Inside a geared wheel hub, one shaft joins motor rotor, brake and first gear stage. 240 are needed a year. Positions are along the shaft from its brake end, z = 0.

- Brake hub, bore 10, from z = 3 to 21. It must not move along the shaft. It takes a 3 x 3 x 14 key centred at z = 12, of which 1.2 stands in the hub.
- Ball bearings of 10 bore at z = 25 to 31 and z = 60 to 66.
- Rotor hub, bore 9.97, pressed on between the bearings.
- Three planet wheels round the far end: module 0.8, 60 teeth, profile shift -0.3, axes 30 from the shaft's, faces from z = 69.5 to 77.5. The shaft turns four times as fast as they do.
- Torque: 6.7 N m peak from the motor, 4 N m from the brake. 1,500 rpm, with the gears in grease.

A ratio of four against 60 teeth asks for 15 teeth. I make them in one piece with the shaft, since a separate pinion this small has no room for a key.

- The +0.3 shift matches the planets and keeps 15 teeth from being undercut. It also lifts the root circle to 10.48, above the shaft, so the hob runs out without cutting into the shaft.
- The teeth are 9 wide against the planets' 8, so they cover them with 0.5 to spare at each side.
- The shaft is 10.005, a light press in the bearings and 0.035 tight in the rotor hub. At 6.7 N m it sees 16 x 6,700 / (π x 10³) = 34 MPa in shear.
- Two grooves, 9.6 in diameter and 1.1 wide, take circlips on either side of the brake hub. The keyway between them is 1.8 deep.

It is turned against the tailstock from 16MnCr5, milled, hobbed, case-hardened for the teeth, and ground on the shaft. Tailstock and grinder need a centre hole in each end, since a flat end gives them nothing to run the shaft true on. These are 2 mm ones, form A, 4.25 wide at the mouth and 4 deep, and may stay in the shaft: one ends 1 short of the keyway, and the other leaves 3.1 of steel under the teeth.

The model, in FreeCAD:

```python
"""Sun shaft. Here its brake end is at z = 48, not 0."""

import math
import FreeCAD as App
import Part
from FreeCAD import Vector

LEAD_IN = 0.5
ROTOR_BEARING = (10, 22, 6, 13.8)
BRAKE_HUB_Z = (51, 69)
BRAKE_KEY, BRAKE_KEY_Z = (3, 14, 1.8, 1.4, 3), sum(BRAKE_HUB_Z) / 2
CIRCLIP_GROOVE = (9.6, 1.1)
SHAFT_END = 48
CENTRE_HOLE = (2, 4.25, 4)  # form A, 60 degrees: pilot, mouth and depth
BACKLASH = 0.08
FAST_MODULE = 0.8
SUN_TEETH = 15
SHIFT = 0.3
SUN_Z = (117, 126)


def polar(r, angle, z):
    return Vector(r * math.cos(math.radians(angle)), r * math.sin(math.radians(angle)), z)


def groove(low_d, high_d, z, wide):
    base = Vector(0, 0, z)
    return Part.makeCylinder(high_d / 2, wide, base).cut(Part.makeCylinder(low_d / 2, wide, base))


def involute(module, teeth, shift, backlash, low, high, count=3):
    """Radius and half angle of a 20 degree tooth, from low to high."""
    angle, pitch_r = math.radians(20), module * teeth / 2
    base = pitch_r * math.cos(angle)
    half = (module * (math.pi / 2 + 2 * shift * math.tan(angle)) - backlash) / (2 * pitch_r) + math.tan(angle) - angle
    low = max(low, base)
    radii = [low + (high - low) * k / (count - 1) for k in range(count)]
    return [(r, math.degrees(half - math.tan(math.acos(base / r)) + math.acos(base / r))) for r in radii]


def tip_d(module, teeth, shift=0):
    return module * (teeth + 2 + 2 * shift)


def gear(module, teeth, z, shift=0, backlash=BACKLASH):
    root, tip = module * (teeth / 2 - 1.25 + shift), tip_d(module, teeth, shift) / 2
    flank = involute(module, teeth, shift, backlash, root, tip)
    foot = flank[0][1]
    pitch = 360 / teeth
    edges = []
    for k in range(teeth):
        turn = k * pitch
        right = [polar(r, turn - a, z) for r, a in flank]
        left = [polar(r, turn + a, z) for r, a in reversed(flank)]
        root_start = polar(root, turn + foot, z)
        edges += [
            Part.LineSegment(polar(root, turn - foot, z), right[0]).toShape(),
            Part.Arc(*right).toShape(),
            Part.Arc(right[-1], polar(tip, turn, z), left[0]).toShape(),
            Part.Arc(*left).toShape(),
            Part.LineSegment(left[-1], root_start).toShape(),
            Part.Arc(root_start, polar(root, turn + pitch / 2, z), polar(root, turn + pitch - foot, z)).toShape(),
        ]
    return Part.Face(Part.Wire(edges))


def key_seat(key, z, shaft_d):
    side, long, deep, *_ = key
    x, r = shaft_d / 2 - deep, side / 2
    low, high = z - long / 2, z + long / 2
    a, b = Vector(x, -r, low + r), Vector(x, r, low + r)
    c, d = Vector(x, r, high - r), Vector(x, -r, high - r)
    return Part.Face(Part.Wire([
        Part.Arc(a, Vector(x, 0, low), b).toShape(),
        Part.LineSegment(b, c).toShape(),
        Part.Arc(c, Vector(x, 0, high), d).toShape(),
        Part.LineSegment(d, a).toShape(),
    ]))


SHAFT_D = ROTOR_BEARING[0] + 0.005
CIRCLIP_GROOVES_Z = (BRAKE_HUB_Z[0] - CIRCLIP_GROOVE[1], BRAKE_HUB_Z[1])

shaft = Part.makeCylinder(SHAFT_D / 2, SUN_Z[0] - SHAFT_END, Vector(0, 0, SHAFT_END))
shaft = shaft.makeChamfer(LEAD_IN, [e for e in shaft.Edges if abs(e.CenterOfMass.z - SHAFT_END) < 0.01])
for z in CIRCLIP_GROOVES_Z:
    shaft = shaft.cut(groove(CIRCLIP_GROOVE[0], SHAFT_D + 1, z, CIRCLIP_GROOVE[1]))
shaft = shaft.cut(key_seat(BRAKE_KEY, BRAKE_KEY_Z, SHAFT_D).extrude(Vector(BRAKE_KEY[0], 0, 0)))
sun = gear(FAST_MODULE, SUN_TEETH, SUN_Z[0], SHIFT).extrude(Vector(0, 0, SUN_Z[1] - SUN_Z[0]))
shaft = shaft.fuse(sun).removeSplitter()
for z, way in ((SUN_Z[1], -1), (SHAFT_END, 1)):  # for tailstock and grinder
    mouth, inward = Vector(0, 0, z), Vector(0, 0, way)
    shaft = shaft.cut(Part.makeCylinder(CENTRE_HOLE[0] / 2, CENTRE_HOLE[2], mouth, inward))
    shaft = shaft.cut(Part.makeCone(CENTRE_HOLE[1] / 2, 0, CENTRE_HOLE[1] / 2 / math.tan(math.radians(30)), mouth, inward))

result = shaft
Part.show(result)
```
